On the right side of a wafer box, 25 wafers need something to lie on while the door is off. Wafers are 300 × 0.775 mm and 128 g; this side takes half of each, 0.63 N.

Datum: wafer axis, z up from the port plane, y toward the door.
- Wafer undersides at z 44 to 284, pitch 10.
- Only the rim may be touched. A robot lifts each wafer 4 mm, then draws it out toward the door.
- Nothing nearer the axis than x 125.
- An open wafer must not creep out toward the door, and the top one must not rise more than 6 mm.
- The box's clear polycarbonate wall is moulded against the back of this part, along x 128 at y −92, x 155 at y −39 and x 157 at y 99, between z 36 and 292. The joint must stay tight.

Clean air, washing, −20 to 60 °C. We need 30,000 a year of this hand.

Unfilled PC bonds to the box's wall, shrinks with it and sheds no filler near the wafers. The part is injection moulded, and the mould's two halves open along x, so every shelf tapers by 0.6° a side toward its tip.

Each shelf is 2.8 thick and carries two rests, 5 wide, at y ±70, raised by 0.6. The rests' tops fall slightly toward the axis, so the wafer touches at its rim only. Between a resting wafer and the next shelf, 10 − 0.6 − 2.8 − 0.775 = 5.8 mm stay free for the robot's lift. The tips stay at x 126.6 or farther out.

A 45° ramp at y 60 to 80, standing 0.7 above the rests, catches a wafer that has crept about 2 forward. A cap with its underside at z 290 does for the top slot what the next shelf does for the others.

Along its straight part the wall is 3.9 thick. Shallow wavy grooves along its back, about 1.7 deep, fill with the box's plastic and lock the two together.

The model, in CadQuery:

```python
"""Right wafer support."""

from math import radians, sqrt, tan
import cadquery as cq

DRAFT = 0.6
LEAN = tan(radians(DRAFT))
WAFER_D = 300
SLOTS = 25
PITCH = 10
FIRST_SHELF = 44
SHELVES = [FIRST_SHELF + PITCH * k for k in range(SLOTS)]
MID = 166.5
FACE_Y = 166
WALL = 3.5
BACK_Y = -168
SIDE = [(121, BACK_Y), (128.5, -96), (158, -40), (160, 101), (167.5, 116), (168.2, FACE_Y)]
SUPPORT_Z, SUPPORT_Y, SUPPORT_T, SHELF_TIP, SHELF_T = (36, 292), (-92, 99), 3.6, 126.6, 2.8
REST_Y, REST_W, REST_H = 70, 5, 0.6  # a wafer's rim lies on two rests a side
STOP_Y, STOP_R, STOP_H, CAP_T = (60, 80), 151.2, 0.7, 1.8  # front stops, and a cap over the top slot


def about(middle, width):
    return middle - width / 2, middle + width / 2


def side_x(y):
    (x0, y0), (x1, y1) = next(pair for pair in zip(SIDE, SIDE[1:]) if y <= pair[1][1])
    return x0 + (x1 - x0) * (y - y0) / (y1 - y0)


def side_line(y0, y1, shift=0):
    """The side wall's outer face between y0 and y1, moved out by shift."""
    return [(side_x(y) + shift, y) for y in (y0, *[p[1] for p in SIDE if y0 < p[1] < y1], y1)]


def support_back(shift=0):
    """The face of the right wafer support that lies in the shell's wall."""
    (x0, y0), (x1, y1), (x2, y2) = side_line(*SUPPORT_Y, -WALL + 0.3)
    return [(x0 + shift, y0), (x1 + shift, y1 + 0.8), (x2 + shift, y2)]


SLOT_MIDDLES = [z - REST_H + (PITCH - SHELF_T) / 2 for z in SHELVES]


def ledge(y, z, x):
    """A bar that tapers from the support's wall toward the wafers' axis; it spans y[0], y[1] and z[0], z[1] at x."""
    wall = side_x(SUPPORT_Y[1])
    grow = (wall - x) * LEAN
    return (
        cq.Workplane("ZY", origin=(wall, 0, 0))
        .center((z[0] + z[1]) / 2, (y[0] + y[1]) / 2)
        .rect(z[1] - z[0] + 2 * grow, y[1] - y[0] + 2 * grow)
        .extrude(wall - SHELF_TIP + 1, taper=DRAFT)
    )


def shelf():
    """A shelf with two rests, whose tops are at z = 0, and a ramped stop just outside the wafer's rim."""
    rim = sqrt((WAFER_D / 2) ** 2 - (REST_Y - REST_W / 2) ** 2)
    ramp = cq.Solid.makeCone(STOP_R - 3, STOP_R + 3, 6, cq.Vector(0, 0, -3))
    body = ledge(STOP_Y, (-2, STOP_H), rim).cut(cq.Workplane(obj=ramp))
    for y in (-REST_Y, REST_Y):
        body = body.union(ledge(about(y, REST_W), (-2, 0), rim))
    return body.union(ledge(about(0, WAFER_D), (-REST_H - SHELF_T, -REST_H), WAFER_D / 2))


def support_blank():
    back, inner = support_back(), support_back(-SUPPORT_T - 0.3)
    nose = [(SHELF_TIP, SUPPORT_Y[0]), (SHELF_TIP + 0.1, SUPPORT_Y[0] + 6.5)]
    back[0] = (back[0][0] + 0.6, back[0][1])
    cap = SUPPORT_Z[1] - 0.2

    one_shelf = shelf().val()
    shelves = (
        cq.Workplane("XY")
        .pushPoints([(0, 0, z) for z in SHELVES])
        .eachpoint(lambda loc: one_shelf.moved(loc))
    )

    middle = support_back(-2)
    corner = (SHELF_TIP + 2, STOP_Y[1] + 4)
    plan = [
        (SHELF_TIP + 0.15, nose[1][1] - 1),
        (middle[0][0] + 4, nose[1][1] + 1),
        *middle[1:],
        (inner[2][0] + 0.3, SUPPORT_Y[1]),
        corner,
    ]
    keep = (
        cq.Workplane("XY")
        .polyline(plan)
        .close()
        .extrude(2 * MID)
        .edges(cq.selectors.NearestToPointSelector((*corner, MID)))
        .fillet(5)
    )
    ledges = ledge(about(0, WAFER_D), (cap - CAP_T, cap), WAFER_D / 2).union(shelves).intersect(keep)

    slots = (
        cq.Workplane("XY")
        .pushPoints([(WAFER_D / 2, SUPPORT_Y[1], z) for z in SLOT_MIDDLES[:-1]])
        .box(30, 7, 3.6)
    )
    return (
        cq.Workplane("XY", origin=(0, 0, SUPPORT_Z[0]))
        .polyline(back + inner[:0:-1] + nose[::-1])
        .close()
        .extrude(SUPPORT_Z[1] - SUPPORT_Z[0])
        .union(ledges)
        .cut(slots)
    )


def support_grooves():
    (x0, y0), bend, (x2, y2) = support_back()
    stations = [(x0 + 3.2, y0 + 6), bend, (x2, y2 - 6)]
    sections = [
        cq.Workplane("XZ", origin=(0, y, 0))
        .spline([(x + 0.2, -4.6), (x - 1.7, 0), (x + 0.2, 4.6)], tangents=[(-0.25, 1), (0.25, 1)])
        .lineTo(x + 1, 4.6)
        .lineTo(x + 1, -4.6)
        .close()
        .val()
        for x, y in stations
    ]
    groove = cq.Solid.makeLoft(sections, True)
    return (
        cq.Workplane("XY")
        .pushPoints([(0, 0, z) for z in SLOT_MIDDLES])
        .eachpoint(lambda loc: groove.moved(loc))
    )


def make_right_support():
    return support_blank().cut(support_grooves())


result = make_right_support()
```
